- Datum: the mast's foot. At the bottom of its 1800 mm stroke the foot is 350 mm above the floor.
- Job: an upright member that slides up and down on a carriage and carries a gripper at its foot.
- Front: two rails 60 mm apart, running in blocks centred 3400 and 3675 mm above the floor. Left side: a drive rack.
- Top: with the mast at the bottom, a 10 mm cap must end 3930 mm above the floor.
- Room in the carriage: 272 x 163 mm, shared with rails, rack and drive.
- Load: 120 kg, centred 0.2 m below the foot; sideways stop at 5 m/s².
- Right side, M4 screws: chain end 33 mm each side of the middle at 2187; clips 17 mm behind it at 190, 790 and 1340.
- An M16 bolt from behind, 3800 mm above the floor, must be able to lock it every 300 mm.
- 60 needed a year, for indoor use.

Sway rules here. At the bottom the foot hangs 3.05 m under the lower blocks, and a 5 m/s² stop makes about 2.6 kNm, counting the mast's own mass with rails and rack. A 100 x 100 x 4 square tube takes this at 57 MPa and moves about 18 mm at the foot. An 80 mm tube would sway about twice as far. A thicker wall adds weight that the lift drive must hold.

S235 tube welds easily to the rail and rack seats. It is sawn to 3570 mm, from the foot at 350 to the underside of the cap at 3920.

Six 18 mm holes, 300 mm apart, take the lock bolt. They run up the middle of the back wall, which is the neutral line when travel stops bend the mast, so they cost little strength. The five M4 threads for chain and clips are small and go into the right wall.

The part in CadQuery (millimetres):

```python
"""Mast."""

import cadquery as cq

MAST, MAST_R, MAST_L = 100, 8, 3570
MAST_WALL = 4
FLANGE_T = 20
LOCK_HOLE = 18
LOCK_HOLES = range(3200, 4800, 300)
BAR = 30
BAR_Z = 1185
SPINE_H = 80
MOUNT_T = 10
SPINE_Z = BAR_Z + BAR / 2 + SPINE_H / 2
MOUNT_Z = SPINE_Z + SPINE_H / 2
MOUNT_TOP = MOUNT_Z + MOUNT_T
MAST_Z = MOUNT_TOP + FLANGE_T
LINK = 46
LIFT_CHAIN = dict(inner=38, screws=66, m=4, before=12, links=35, fixed=34, z=3750)
LOOP_LINKS = 5
LIFT_END_Z = LIFT_CHAIN["z"] + LINK * (2 * LIFT_CHAIN["before"] + LOOP_LINKS - LIFT_CHAIN["links"] + 0.5)
DROP_D, MAST_CLIPS = 18, (1500, 2100, 2650)
CLIP_REACH = 8
CLIP_M = 4


def row(count, pitch, middle=0):
    return [middle + (k - (count - 1) / 2) * pitch for k in range(count)]


def link_screws(chain):
    return row(2, chain["screws"])


DROP_SCREW = DROP_D / 2 + CLIP_REACH
MAST_HOLES = [(y, LIFT_END_Z - MAST_Z) for y in link_screws(LIFT_CHAIN)] + [(DROP_SCREW, z - MAST_Z) for z in MAST_CLIPS]
MAST_LOCK_HOLES = [(0, z - MAST_Z) for z in LOCK_HOLES]


def square_tube(side, wall, radius, length):
    inner = side - 2 * wall
    bore = cq.Workplane("XY").rect(inner, inner).extrude(length).edges("|Z").fillet(radius - wall)
    return cq.Workplane("XY").rect(side, side).extrude(length).edges("|Z").fillet(radius).cut(bore)


mast = (
    square_tube(MAST, MAST_WALL, MAST_R, MAST_L)
    # chain end and cable clips
    .copyWorkplane(cq.Workplane("YZ", origin=(MAST / 2, 0, 0)))
    .pushPoints(MAST_HOLES)
    .circle(CLIP_M / 2)
    .cutBlind(-MAST_WALL)
    .copyWorkplane(cq.Workplane("XZ", origin=(0, MAST / 2, 0)))
    .pushPoints(MAST_LOCK_HOLES)
    .circle(LOCK_HOLE / 2)
    .cutBlind(MAST_WALL)
)

result = mast
```
